- Push rod of a small electric cylinder with a 40 mm stroke; it carries thrust from the piston to the load fitting.
- Datum: the rod's seat in the piston, forward positive.
- Piston: an 8 mm pilot bore ahead of the seat, and an M7 x 0.5 female thread, 4.4 long, behind it. The rod may reach 5 mm back.
- A 4 mm screw turns inside the rod; retracted, its tip lies 38.6 mm ahead of the seat.
- The rod slides dry in a PTFE-lined bush, 8 mm bore and 8 long, for 2 million double strokes.
- Its front end lies at 52.5 mm, and takes a fitting with an M5 x 0.5 male thread, 6 long.
- 113 N, push and pull. Clean, dry room air, no seal.
- 800 a year.

With a screw turning inside it and a bush outside, the rod is a tube with little freedom in its wall. The bore is 4.5 mm, which leaves 0.25 mm round the screw.

Stainless 303 turns well and does not rust in room air. The rod is drilled from both ends, turned against the tailstock and ground to 7.96 mm. Hard chrome, 0.01 mm thick, gives the bush a hard, smooth surface at 7.98 mm and leaves 0.02 mm of play.

At the rear, an M7 x 0.5 thread engages for about 3.5 mm, or seven turns. The fine pitch keeps metal over the bore: the relief is 6.2 mm across, so the neck has 14.3 mm² and 113 N gives 8 MPa. The full-diameter shoulder seats in the piston's pilot bore, which keeps the rod straight. The front is tapped M5 x 0.5, 7 mm deep, so the 6 mm tail cannot bottom.

The part in OpenSCAD (millimetres):

```openscad
// Rod.

$fn = 96;

EDGE = 0.2;  // edge break
LEAD_IN = 0.3;  // chamfer of bores and spigots
SPARE = 0.5;  // travel left to a bumper at each end
BARREL_L = 65.5;
CAP_T = 5;
FLANGE_T = 8;
ROD_D = 8;
ROD_PLAY = 0.02;  // f7 in the bush
CHROME = 0.01;
ROD_GROUND = ROD_D - ROD_PLAY - 2 * CHROME;  // before plating
ROD_OUT = 2.5;  // beyond the front face, retracted
ROD_BORE = 4.5;
ROD_THREAD = 7;  // M7 x 0.5 into the piston
ROD_THREAD_L = 5;  // seven turns of it engage, which bear more than its hollow neck
FINE_RELIEF = 0.9;
ROD_TAP = 7;
ROD_NECK = 6.2;
STUD_D = 5;  // M5 x 0.5, tapped for the fitting
PISTON_L = 12.4;
PISTON_PILOT = 1.5;
BUMPER_T = 1;
NUT_BODY = 10;
COVER_T = 5;
BEARING_W = 4;
THRUST_FLOOR = 0.8;  // floor of their seat, ahead of the stator
RING_NUT_L = 2.3;
Y_BARREL = CAP_T;
Y_FLANGE = Y_BARREL + BARREL_L;
Y_MOTOR = Y_FLANGE + FLANGE_T;
Y_STACK = Y_MOTOR + COVER_T;
Y_SHAFT = Y_STACK - THRUST_FLOOR;
Y_SHOULDER = Y_SHAFT - 2 * BEARING_W;
Y_RING_NUT = Y_SHOULDER - RING_NUT_L;  // its front face
Y_PISTON = Y_RING_NUT - BUMPER_T - SPARE - NUT_BODY;  // its rear face, retracted
Y_ROD = Y_PISTON - PISTON_L + PISTON_PILOT;
ROD_L = Y_ROD + ROD_OUT;

// Half section of a turned outline, from (diameter, z) points.
module half_section(points) {
    polygon([for (p = points) [p[0] / 2, p[1]]]);
}

outside = ROD_GROUND;
neck = ROD_NECK;
outline = [
    [ROD_BORE, -ROD_THREAD_L],
    [neck, -ROD_THREAD_L],
    [ROD_THREAD, (ROD_THREAD - neck) / 2 - ROD_THREAD_L],
    [ROD_THREAD, -FINE_RELIEF],
    [neck, -FINE_RELIEF],
    [neck, 0],
    [outside - 2 * EDGE, 0],
    [outside, EDGE],
    [outside, ROD_L - LEAD_IN],
    [outside - 2 * LEAD_IN, ROD_L],
    [STUD_D + 2 * EDGE, ROD_L],
    [STUD_D, ROD_L - EDGE],
    [STUD_D, ROD_L - ROD_TAP],
    [ROD_BORE, ROD_L - ROD_TAP]
];

rotate_extrude()
    half_section(outline);
```
